A fan's inner tube slides in its outer pole, and this part goes on the inner tube's lower end. It keeps the tube from being pulled out and steadies it. Heights are from that lower end.

The inner tube is 22 mm outside with a 20.8 mm bore, and has one 4.2 mm hole 16 mm up. The outer pole's bore is 36.4 mm. At the top of the travel, a fixed ring of 32.1 to 35.8 mm diameter comes down onto your part at height 0. The bushing above that ring then grips the tube between 35 and 53 mm up. At the bottom of the travel there is 111 mm free below the tube.

A push on the fan's head bends the tube with 6 N·m at the bushing. If the fan is lifted with its collar slack, the 1.1 kg stand hangs from this part; allow 30 N for a jerk. 200,000 a year, fitted by hand.

Steadying the tube decides the length. A guide level with the tube's end would be only 35 mm below the grip, and 6 N·m would load it with about 170 N. I hang a skirt 45 mm down, so its lower edge is 80 mm below the grip and the force falls to 75 N. The edge is 36.0 mm across, which leaves 0.2 mm all round in the pole.

The skirt's top is a flat shoulder, 35 mm across and 2 mm thick, that meets the fixed ring. A 22 mm sleeve goes up into the tube. A barb on a slit tongue snaps into the tube's hole: sloped above so that it slides in, square below so that it holds. At 30 N it bears on the 0.6 mm tube wall with about 14 MPa.

PP suits the sliding and the snap. It is injection moulded, with one slide for the barb.

The part in CadQuery (millimetres):

```python
"""Stop plug."""

import cadquery as cq

DRAFT = 0.6
OUTER_D = 38
OUTER_WALL = 0.8
INNER_D = 22
INNER_WALL = 0.6
CATCH_HOLE = 4.2
CATCH_AT = 16
SLEEVE_L = 22
PLUG_SKIRT = 45


def catch(r, z):
    """A barb on a tongue, which springs into the hole in a tube's wall: the barb, and the slits beside it."""
    top, bottom = z * SLEEVE_L / CATCH_AT * 1.05, z / 8
    slits = (
        cq.Workplane("YX", origin=(0, 0, top))
        .pushPoints([((r + 6) / 2, s * 4.5) for s in (-1, 1)])
        .rect(r - 2, 2.4)
        .extrude(top - bottom, taper=DRAFT)
    )
    lead_in = (
        cq.Workplane("YZ")
        .polyline([(r - 1, 0), (r + 0.75, 0), (r + 0.75, z), (r - 1, z * 1.25)])
        .close()
        .extrude(3, both=True)
    )
    barb = (
        cq.Workplane("XZ", origin=(0, r - 0.7, z))
        .circle((CATCH_HOLE - 0.5) / 2)
        .extrude(-1.7)
        .intersect(lead_in)
    )
    return barb, slits


plug_bore = INNER_D / 2 - INNER_WALL - 1.85
bore, guide = INNER_D / 2 - INNER_WALL - 0.05, OUTER_D / 2 - OUTER_WALL - 0.2
barb, slits = catch(bore, CATCH_AT)

plug = (
    cq.Workplane("XZ")
    .polyline([
        (plug_bore, -2),
        (guide - 2.5, -2),
        (guide - 1.9, -PLUG_SKIRT),
        (guide, -PLUG_SKIRT),
        (guide - 0.5, 0),
        (bore, 0),
        (bore - 0.25, SLEEVE_L),
        (plug_bore - 0.25, SLEEVE_L),
    ])
    .close()
    .revolve(360, (0, 0), (0, 1))
    .cut(slits)
    .union(barb)
)

result = plug
```
